Needed 60,000 times a year, this part closes a servo motor's rear, holds its bearing (172 N radial, 158 N rearward) and carries the encoder. In mm from the stator joint and the axis, seen from the shaft end: the stator has a 53 js7 spigot 2.5 long, a 1 mm O-ring and a 2.6 hole for a 2.5 dowel at (-14.5, -27.2); a 32 × 10 bearing lies from 3.5 to 13.5, clamped in front by a plate with three M3 screws at radius 19.4 from 45°; M3 tie screws at (26.5, 16.2) and quarter turns seat at 11.5; an IP65 cover's gasket lies at 15.6, with M3 screws at (16.2, 26.5) likewise; the encoder stands at 17.8 in a 22 bore, with three M2.5 screws at radius 21.6 from 0°, two M3 earthing screws at the same radius, at 180° and 320°, and a 2.8 × 0.8 earth tab at (0, 22), whose 5.8 × 3.4 pillar on the stator reaches 10. The outside, 60 square, clears M5 bolts on a 70 circle.

Bearing, stator and encoder must share one axis, so I die-cast the part in A380 and turn all three seats from the front in one clamping. The gasket face and the boss are then turned from the rear.

The bearing's seat is 32.01 mm, with a shoulder 4.3 mm thick behind it that takes the 158 N. The hub's front face lies 0.15 mm behind the ring's, so the clamping plate bears on the ring and not on the casting. Three bosses beside the hub take the plate's screws. Six ribs tie the hub to the rim across a cored pocket.

At the rear a round boss, 50.8 mm across, stands 2.2 mm above the gasket face. It gives the encoder a machined face, and its rim centres the cover. Each corner has a drafted notch that sinks the tie screw's head below the gasket face.

The dowel's hole is reamed 0.02 mm tight and 4.5 mm deep. The earth tab passes through a cast window 5 mm wide, which needs no drilling.

CAD program (CadQuery, mm):

```python
"""Rear bracket.

z runs along the axis toward the shaft's end. The stator joint lies at z = -48, and the brief's depths run from there toward -z.
"""

import math
import cadquery as cq

FRAME = 60
BODY_REAR = -48
BRACKET_REAR = -63.6
RECESS, RECESS_R = 10.6, 6.5  # corner recesses that clear the mounting bolts
CHANNEL, CHANNEL_DEEP, CHANNEL_R = 12.7, 7.1, 3.4  # screw channels: wall from the middle, depth, root
EDGE_R = 0.6
NOTCH_BLEND = 0.25
FRONT_DRAFT = 2
REAR_DRAFT = 1.2
CORE_DRAFT = 3
STOCK = 0.4  # on the faces of brackets and body that are machined
LEAD_IN = 0.3
TIE_AT = (26.5, 16.2)
TIE_SEAT = -59.5
COVER_SCREW_AT = TIE_AT[::-1]
M3_CLEAR, M3_CORE, M3_TAPPED, M3_MOUTH = 3.4, 2.5, 7.3, 3.5
SPIGOT_D = 53
SPIGOT_PLAY = 0.04
COUNTERBORE = 2.7
ORING_GROOVE_D = 55.6
ORING_GROOVE = 0.8
POCKET_D, RIB_T = 51.4, 2.5
REAR_HUB_D, REAR_FLOOR, REAR_RIBS, REAR_HOLE = 37, -60.8, 6, 22
BOSS_D, BOSS_TOP = 50.8, -65.8  # machined face for the encoder; its rim centres the cover
SCREW_BOSS_D = 6.4
DOWEL_AT, DOWEL_D, DOWEL_L = (-14.5, -27.2), 2.5, 8  # clocks the rear bracket, and with it the encoder, on the stator within 0.1 degree
DOWEL_GRIP = 0.02
DOWEL_CORE = 2.3
WINDOW_AT, WINDOW_D = (0, 22), 5  # passes the earth strap's tab
REAR_BEARING = (12, 32, 10, 18.4)  # 6201
SEAT_PLAY = 0.01
REAR_SHOULDER = -51.5
REAR_SEAT = REAR_SHOULDER - REAR_BEARING[2]
HUB_FACE = REAR_SHOULDER - 0.15  # the outer ring stands proud at its narrowest, so the retainer bears on it
RETAINER_EAR = 8.6
RETAINER_SCREW_R = 19.4
RETAINER_TURN = 45
COVER_HALF = 29.7
TIE_WALL = (COVER_HALF - CHANNEL_DEEP, CHANNEL)  # floor and wall of a tie screw's channel
EAR_R = 21.6
TAG_TURNS = (320, 180)


def slope(angle):
    return math.tan(math.radians(angle))


def polar(radius, angle):
    return radius * math.cos(math.radians(angle)), radius * math.sin(math.radians(angle))


def pinwheel(x, y):
    return [(x, y), (-y, x), (-x, -y), (y, -x)]


def circle_of(radius, count, start=0):
    return [polar(radius, start + 360 * k / count) for k in range(count)]


def level(z):
    return cq.Workplane("XY", origin=(0, 0, z))


def revolved(points):
    """A half section of (radius, z) points, revolved about z."""
    return cq.Workplane("XZ").polyline(points).close().revolve(360, (0, 0, 0), (0, 1, 0))


def drafted(plan, origin, amount, angle):
    """The plan (a sketch for a given lean) extruded, its sides leaning in by the angle (out, if that is negative)."""
    end = plan(abs(amount) * slope(angle)).moved(cq.Location((0, 0, amount)))
    return cq.Workplane("XY", origin=origin).placeSketch(plan(0), end).loft(ruled=True)


def outline(lean):
    """The motor's square with its recessed corners."""
    big, at = FRAME / 2, FRAME / 2 - RECESS - lean
    return (
        cq.Sketch()
        .rect(FRAME - 2 * lean, FRAME - 2 * lean)
        .push(pinwheel(at + big / 2, at + big / 2))
        .rect(big, big, mode="s")
        .reset()
        .vertices("not (<X or >X or <Y or >Y)")
        .fillet(RECESS_R + lean)
        .reset()
        .vertices("<X or >X or <Y or >Y")
        .fillet(EDGE_R - lean)
        .reset()
    )


def meeting(*bodies):
    """A filter for the edges along which the faces of the bodies meet."""
    skins = [cq.Compound.makeCompound(body.faces().vals()) for body in bodies]

    def on_all(edge):
        middle = cq.Vertex.makeVertex(*edge.positionAt(0.5).toTuple())
        return all(middle.distance(skin) < 1e-3 for skin in skins)

    return on_all


def notched(block, wall, top, end, root, angle, blend):
    """The block with a drafted notch in each corner from z = top to its rear end; wall: (x, y) of the notch's sides. Its floor and rim are blended."""
    size = FRAME / 2

    def plan(lean):
        return cq.Sketch().rect(size - 2 * lean, size - 2 * lean).vertices().fillet(root - lean).reset()

    notch = drafted(plan, (wall[0] + size / 2, wall[1] + size / 2, top), end - 1 - top, -angle)
    notch = notch.faces(">Z").edges().fillet(blend)
    notches = notch
    for turn in (90, 180, 270):
        notches = notches.union(notch.rotate((0, 0, 0), (0, 0, 1), turn))
    return (
        block.cut(notches)
        .edges()
        .filter(meeting(block, notches))
        .filter(lambda e: e.Center().z > end + 0.01)
        .fillet(blend)
    )


def spigot_seat(face, way):
    """Section of a bracket's counterbore and O-ring groove, from the joint face inward."""
    seat = SPIGOT_D / 2 + SPIGOT_PLAY / 2
    return [(ORING_GROOVE_D / 2, face), (ORING_GROOVE_D / 2, face + way * ORING_GROOVE), (seat + 0.2, face + way * ORING_GROOVE),
            (seat, face + way * (ORING_GROOVE + 0.2)), (seat, face + way * COUNTERBORE)]


def cored_pocket(mouth, floor, hub_d, ribs, rib_top, turn=0, bosses=()):
    """The room that the die cores out between a bracket's hub and its rim, less ribs and bosses (x, y, d, top)."""
    lean = (mouth - floor) * slope(CORE_DRAFT)
    ring = revolved([(hub_d / 2, mouth), (POCKET_D / 2, mouth), (POCKET_D / 2 - lean, floor), (hub_d / 2 + lean, floor)])
    ring = ring.faces("<Z").edges("%CIRCLE").fillet(1.2)

    foot = floor - 1
    high = rib_top - foot
    spread = 2 * high * slope(CORE_DRAFT)
    webs = (
        level(foot)
        .polarArray((hub_d + POCKET_D) / 4, turn, 360, ribs)
        .rect((POCKET_D - hub_d) / 2 + 2 + spread, RIB_T + spread)
        .extrude(high, taper=CORE_DRAFT)
    )
    for x, y, d, top in bosses:
        high = top - foot
        webs = webs.union(cq.Workplane(obj=cq.Solid.makeCone(d / 2 + high * slope(CORE_DRAFT), d / 2, high, cq.Vector(x, y, foot))))

    tops = [rib_top, *(boss[3] for boss in bosses)]
    return (
        ring.cut(webs)
        .edges()
        .filter(meeting(ring, webs))
        .filter(lambda e: all(abs(e.Center().z - top) > 0.01 for top in tops))
        .fillet(EDGE_R)
    )


def drilled(d, depth, point=118):
    """A blind hole down from z = 0, with the drill's point."""
    return revolved([(0, 0), (d / 2, 0), (d / 2, -depth), (0, -depth - d / 2 / slope(point / 2))])


def tapped(d, core, thread, depth, mouth=0):
    """A blind tapped hole down from z = 0, countersunk to the mouth."""
    hole = drilled(core, depth).union(level(0).circle(d / 2).extrude(-thread))
    if mouth:
        hole = hole.union(cq.Workplane(obj=cq.Solid.makeCone(0, mouth / 2, mouth / 2, cq.Vector(0, 0, -mouth / 2))))
    return hole


REAR_SEAT_D = REAR_BEARING[1] + SEAT_PLAY
REAR_TAP = (M3_TAPPED, 8.3)
RETAINER_SCREWS = circle_of(RETAINER_SCREW_R, 3, RETAINER_TURN)
RETAINER_ROOM = RETAINER_SCREW_R + RETAINER_EAR / 2 + 0.4
EARS = circle_of(EAR_R, 3)
TAGS = [polar(EAR_R, turn) for turn in TAG_TURNS]
DOWEL_REAMED = DOWEL_L / 2 + 0.5
DOWEL_DRILLED = DOWEL_REAMED + 0.6


def rear_casting():
    front, top = BODY_REAR + STOCK, BOSS_TOP - STOCK
    block = drafted(outline, (0, 0, front), BRACKET_REAR - front, REAR_DRAFT)
    casting = notched(block, [at + 0.2 for at in TIE_WALL], TIE_SEAT, BRACKET_REAR, CHANNEL_R, FRONT_DRAFT, NOTCH_BLEND)  # for the tie screws' heads
    # encoder boss
    casting = casting.union(
        level(BRACKET_REAR).circle(BOSS_D / 2).extrude(BOSS_TOP - BRACKET_REAR).faces("<Z").edges().chamfer(LEAD_IN)
    )
    bosses = [(x, y, SCREW_BOSS_D, HUB_FACE + STOCK) for x, y in RETAINER_SCREWS]
    casting = casting.cut(cored_pocket(front, REAR_FLOOR, REAR_HUB_D - 0.6, REAR_RIBS, HUB_FACE - 0.8, RETAINER_TURN, bosses))
    window = cq.Solid.makeCone(WINDOW_D / 2, WINDOW_D / 2 + 0.3, REAR_FLOOR + 1.5 - top, cq.Vector(*WINDOW_AT, top))
    return casting.cut(cq.Workplane(obj=window))


seat, hole, far = REAR_SEAT_D / 2, REAR_HOLE / 2, FRAME
bracket = rear_casting()
# joint face, counterbore, room for the retainer, bearing seat
bracket = bracket.cut(
    revolved([(far, BODY_REAR + 2), (far, BODY_REAR), *spigot_seat(BODY_REAR, -1), (RETAINER_ROOM, BODY_REAR - COUNTERBORE), (RETAINER_ROOM, HUB_FACE),
              (seat + LEAD_IN, HUB_FACE), (seat, HUB_FACE - LEAD_IN), (seat, REAR_SEAT), (hole, REAR_SEAT), (hole, BOSS_TOP + LEAD_IN),
              (hole + LEAD_IN, BOSS_TOP), (0, BOSS_TOP), (0, BODY_REAR + 2)])
)
bracket = bracket.cut(level(BODY_REAR).pushPoints(pinwheel(*TIE_AT)).circle(M3_CLEAR / 2).extrude(TIE_SEAT - BODY_REAR))
cover_tap = tapped(3, M3_CORE, *REAR_TAP).rotate((0, 0, 0), (1, 0, 0), 180)
for x, y in pinwheel(*COVER_SCREW_AT):
    bracket = bracket.cut(cover_tap.translate((x, y, BRACKET_REAR)))
retainer_tap = tapped(3, M3_CORE, *REAR_TAP, M3_MOUTH)
for x, y in RETAINER_SCREWS:
    bracket = bracket.cut(retainer_tap.translate((x, y, HUB_FACE)))
bracket = (
    bracket.cut(drilled(DOWEL_CORE, DOWEL_DRILLED).translate((*DOWEL_AT, BODY_REAR)))
    .copyWorkplane(level(BODY_REAR))
    .pushPoints([DOWEL_AT])
    .cskHole(DOWEL_D - DOWEL_GRIP, DOWEL_D + 2 * LEAD_IN, 90, DOWEL_REAMED)
)
for d, places in ((2.5, EARS), (3, TAGS)):  # tapped through
    bracket = bracket.cut(level(BOSS_TOP).pushPoints(places).circle(d / 2).extrude(REAR_FLOOR - BOSS_TOP + 1))

result = bracket
```
